A drone's pod hangs from a metal bearer under its wing, and a frame across the pod must pass that load, about 950 N downward in a 3.8 g pull-up, into the shell and four 8 mm square longerons. Measured down from the wing's flat underside, the bearer has three M4 threads at 5 mm, 22 mm apart, and a metal plate between bearer and frame has holes at these places and again at 21 mm; upper longerons pass at 14 mm, 42 mm each side of the centreline, lower ones at 137 mm and 46 mm, a 3 mm shelf meets the rear face with its top at 83 mm, and a 3 mm tray the front face at 130 mm. The pod is about 175 mm wide and 154 mm deep inside, thick battery cables and a wire trunk must pass above the shelf, and 120 are needed a year.

A flat frame with many openings suits laser-cut plywood: it is light, glues well to shell and longerons, and needs no tool. It is 4 mm thick and varnished against damp.

The screws into the bearer lie only 4.8 mm below the top edge, where the load would tear them out of the wood. So the frame has a second row of three holes, 16 mm lower, for bolts through the metal plate. There 950 N / (3 x 4 x 4 mm²) = 20 MPa of bearing pressure has about 12 mm of wood above it, up to the first row's holes.

The upper window, 128 x 43 mm, passes the cables; the lower one, 104 x 29 mm, saves weight. The 20 mm band between them backs the shelf, and the tray meets solid wood below. Square holes of 8.2 mm locate the longerons with room for glue.

The model, in CadQuery:

```python
"""Main bulkhead, drawn flat: x across the pod from its centreline, y up with the wing's underside at y = 408, z aft from the front face."""

import math
import cadquery as cq

POD_WALL = 1.5
BOND = 0.1
FRAME_PLY = 4
LEAN = math.tan(math.radians(2))  # draft at a parting
POD = ((-820, 0, 228, 228), (-800, 22, 213, 258), (-750, 46, 203, 299), (-650, 73, 197, 352), (-500, 93, 196, 394), (-350, 100, 206, 414),
       (-200, 100, 222, 422), (-50, 92, 246, 428), (100, 71, 282, 432), (200, 50, 314, 430), (268, 30, 347, 420))
FRAMES = {"nose": -545, "hatch": -340, "pack": -230, "main": -22, "rear": 130, "fire": 250}  # front faces
POWER_Z = 325
LONGERON, LOW_RAIL, TOP_RAIL = 8, (46, 271), (42, 394)
BEARER_SCREWS = (-22, 0, 22)
BEARER_Z = 403
BEARER_BOLT_Z = 387
WING_Z = 408


def oblong(x0, x1, y0, y1, radius, thickness):
    return (
        cq.Workplane("XY")
        .center((x0 + x1) / 2, (y0 + y1) / 2)
        .rect(x1 - x0, y1 - y0)
        .extrude(thickness)
        .edges("|Z")
        .fillet(radius)
    )


def faired(knots, values, u):
    """A smooth curve through the values, which never overshoots them."""
    rates = [(b - a) / (q - p) for a, b, p, q in zip(values, values[1:], knots, knots[1:])]
    slopes = [rates[0], *(2 * p * q / (p + q) if p * q > 0 else 0 for p, q in zip(rates, rates[1:])), rates[-1]]
    k = sum(knot <= u for knot in knots[1:-1])
    step = knots[k + 1] - knots[k]
    t = (u - knots[k]) / step
    return (1 - t) ** 2 * ((1 + 2 * t) * values[k] + t * step * slopes[k]) + t * t * ((3 - 2 * t) * values[k + 1] + (t - 1) * step * slopes[k + 1])


class Hull:
    """A round-nosed body along x. It parts at y = 0; fullness 2 is an ellipse."""

    def __init__(self, rows, fullness):
        self.rows, self.fullness = rows, fullness
        self.knots = [math.sqrt(row[0] - rows[0][0]) for row in rows]

    def surface(self, u, turn):
        """u is the root of the distance from the nose; turn runs from the top toward +y."""
        half, bottom, top = (faired(self.knots, [row[k] for row in self.rows], u) for k in (1, 2, 3))
        waist = bottom + 0.45 * (top - bottom)
        s, c = math.sin(turn), math.cos(turn)
        reach = (abs(s) ** self.fullness + abs(c) ** self.fullness) ** (-1 / self.fullness)
        y, z = half * reach * s, (top - waist if c > 0 else waist - bottom) * reach * c
        z -= LEAN * abs(y) * reach * c
        return cq.Vector(self.rows[0][0] + u * u, y, waist + z)

    def normal(self, u, turn):
        return (self.surface(u + 0.01, turn) - self.surface(u - 0.01, turn)).cross(self.surface(u, turn + 0.002) - self.surface(u, turn - 0.002)).normalized()

    def point(self, u, turn, wall):
        return self.surface(u, turn) - self.normal(u, turn) * wall

    def at(self, x, turn, wall):
        """The point a wall's depth under the surface that lies in the plane x."""
        u = math.sqrt(x - self.rows[0][0])
        for _ in range(6):
            u += (x - self.point(u, turn, wall).x) / (2 * u)
        return self.point(u, turn, wall)

    def frame(self, x0, x1, wall):
        """The outline in y and z of a square-edged frame that fits inside between x0 and x1."""
        def point(turn):
            p = min((self.at(x, turn, wall) for x in (x0, x1)), key=lambda q: q.y * math.sin(turn) + q.z * math.cos(turn))
            return (p.y, p.z)

        sides = [[point(math.pi * (side + k / 20)) for k in range(21)] for side in (0, 1)]
        return (
            cq.Workplane("XY")
            .spline(sides[0], parameters=list(range(21)))
            .spline(sides[1], parameters=list(range(21)))
            .wire()
        )


pod = Hull(POD, 2.5)

BEARER_HOLES = [(y, z) for z in (BEARER_Z, BEARER_BOLT_Z) for y in BEARER_SCREWS]
rail_holes = [(side * y, z) for y, z in (LOW_RAIL, TOP_RAIL) for side in (-1, 1)]
rail_hole = LONGERON + 2 * 0.1
top = WING_Z - 0.2
thickness = FRAME_PLY

result = (
    pod.frame(FRAMES["main"], FRAMES["main"] + thickness, POD_WALL + BOND)
    .extrude(thickness)
    .pushPoints(BEARER_HOLES)
    .circle(4.2 / 2)
    .cutThruAll()
    .pushPoints(rail_holes)
    .rect(rail_hole, rail_hole)
    .cutThruAll()
    .cut(oblong(-64, 64, POWER_Z + 8, 376, 20, thickness))
    .cut(oblong(-52, 52, 284, POWER_Z - 12, 12, thickness))
    .cut(cq.Workplane("XY").box(300, 500 - top, 11, centered=(True, False, False)).translate((0, top, -1)))
)
```
